Between a robot's elbow joint and its forearm sits a hollow corner piece, through which the wires pass. Datum: centre of the face toward the joint, z toward the joint, x toward the forearm.

- Joint: spigot 100 mm across, 12 mm long, held by twelve radial countersunk M4, 6.5 mm from the face. Its 3 mm clocking pin lies toward +x, 3 mm from the face. Band seat 111 mm.
- Forearm: axis along x at z = −56, face at x = 74. Spigot 68 mm across, 16 mm long, twelve radial countersunk M5 9 mm from the face; 3 mm pin on the side away from the joint, 3 mm in. Band seat 79 mm.
- In both rings the screws start 15° from the pin, in 30° steps. The distances from the face are those of the countersinks; the threads in the spigots lie 0.1 mm nearer the face, so that the screws' cones pull each spigot onto its shoulder.
- Peak loads: 204 N·m at the joint, 175 N·m bending at the forearm.
- Light, closed to splashes, smooth to touch. 500 a year.

The piece is a closed hollow corner with two precise mouths. Milled from solid it would be mostly chips and could hardly be hollowed. Sand cast in A356, one core shapes the whole inside and is held through both mouths; then only the two ports are milled and drilled.

The barrel is 114 mm across and 102 mm deep, which just covers the branch: that is 82 mm across and ends 97 mm down. The closed end is rounded at 47 mm, so no hard corner meets a person. Walls are 4 mm.

The weakest place is the forearm's screw row, where the ring between 68 and 79 mm loses up to 57% of its girth to countersinks. There 175 N·m gives less than 20 MPa. Below the bores, openings of 92 and 56 mm leave shoulders 4 and 6 mm wide for the spigots and let the wires turn the corner. A 2.5 mm radius softens the crease between barrel and branch.

The part in CadQuery (millimetres):

```python
"""Elbow."""

import cadquery as cq

LEAD_IN = 0.5
CLOSE = 0.02  # play of a dowel, of a pilot that centres a bearing, and of a bearing's sliding or bonded ring
PIN_D = 3
PIN_ROW = 3
CLEARANCE = {2: 2.2, 2.5: 2.7, 3: 3.4, 4: 4.5, 5: 5.5, 6: 6.6, 8: 9}
SUNK_HEAD = 2.24  # ISO 10642: head over thread
HEAD_SUNK = 0.3  # seam screws lie so far under the band


class LARGE:
    port_r = 57
    band_r = port_r - 1.5  # seat of the seam band
    wall = 4
    spigot_d = 100
    spigot = 12
    window_d = 92
    seam_screw = (4, 12)
    seam_screws = 12
    seam_row = 6.5


class ROOT:
    port_r = 41
    band_r = port_r - 1.5  # seat of the seam band
    spigot_d = 68
    spigot = 16
    window_d = 56
    seam_screw = (5, 12)
    seam_screws = 12
    seam_row = 9


ELBOW_OFFSET, ELBOW_PORT, ELBOW_DEPTH, ELBOW_DOME, ELBOW_BLEND = 56, 74, 102, 47, 2.5


def seam_screw_hole(j):
    """A countersunk hole along x, through the wall of the port."""
    thread = j.seam_screw[0]
    head, hole = SUNK_HEAD * thread / 2 + 1, CLEARANCE[thread] / 2
    place = j.band_r - HEAD_SUNK
    top, end = place + 1, place - (j.band_r - j.spigot_d / 2 + 1)
    return (
        cq.Workplane("XZ", origin=(0, 0, -j.seam_row))
        .polyline([(end, 0), (end, hole), (top - (head - hole), hole), (top, head), (top, 0)])
        .close()
        .revolve(360, (0, 0), (1, 0))
    )


def seam_notch(j):
    """The notch for the seam's pin."""
    inner, outer, depth = j.spigot_d / 2 - 1, j.band_r + 1, PIN_ROW + PIN_D / 2 + 0.5
    width = PIN_D + CLOSE
    return (
        cq.Workplane("XY")
        .center((inner + outer) / 2, 0)
        .slot2D(outer - inner + width, width)
        .extrude(-depth)
    )


def cut_port(part, j, seam):
    """The female half of a seam: H7 bore with its shoulder, the band's seat, a ring of countersunk holes and the pin's notch."""
    r = j.spigot_d / 2
    bore = [(0, -j.spigot), (r, -j.spigot), (r, -LEAD_IN), (r + LEAD_IN, 0), (0, 0)]
    seat = [(j.band_r, -j.spigot), (j.port_r + 6, -j.spigot), (j.port_r + 6, 0), (j.band_r, 0)]
    tools = [cq.Workplane("XZ").polyline(points).close().revolve(360, (0, 0), (0, 1)) for points in (bore, seat)]
    screw_hole = seam_screw_hole(j)
    for k in range(j.seam_screws):
        tools.append(screw_hole.rotate((0, 0, 0), (0, 0, 1), 360 * (k + 0.5) / j.seam_screws))
    tools.append(seam_notch(j))
    for tool in tools:
        part = part.cut(cq.Workplane(obj=tool.val().moved(seam)))
    return part


def branch(x, r, length):
    """A cylinder about the forearm's axis, from x outward."""
    plane = cq.Plane(origin=(x, 0, -ELBOW_OFFSET), xDir=(0, 0, -1), normal=(1, 0, 0))
    return cq.Workplane(plane).circle(r).extrude(length)


def elbow_body(inset, top, reach):
    """A domed barrel about the elbow axis, and the branch that takes the forearm."""
    bottom = inset - ELBOW_DEPTH
    barrel = (
        cq.Workplane("XY", origin=(0, 0, bottom))
        .circle(LARGE.port_r - inset)
        .extrude(top - bottom)
        .faces("<Z")
        .edges()
        .fillet(ELBOW_DOME - inset)
        .rotate((0, 0, 0), (0, 0, 1), 180)
    )
    return barrel.union(branch(0, ROOT.port_r - inset, reach))


# Rounds the crease where the side port meets its barrel
skin = (
    elbow_body(0, 0, ELBOW_PORT)
    .edges()
    .filter(lambda e: e.geomType() not in ("LINE", "CIRCLE"))
    .fillet(ELBOW_BLEND)
)

room = (
    elbow_body(LARGE.wall, -LARGE.spigot - LARGE.wall, ELBOW_PORT - ROOT.spigot - LARGE.wall)
    .union(cq.Workplane("XY").circle(LARGE.window_d / 2).extrude(-2 * LARGE.spigot))
    .union(branch(ELBOW_PORT - 2 * ROOT.spigot, ROOT.window_d / 2, 2 * ROOT.spigot))
)

ELBOW_SEAM = cq.Location((ELBOW_PORT, 0, -ELBOW_OFFSET), (0, 90, 0))

elbow = skin.cut(room)
elbow = cut_port(elbow, LARGE, cq.Location())
elbow = cut_port(elbow, ROOT, ELBOW_SEAM)

result = elbow
```
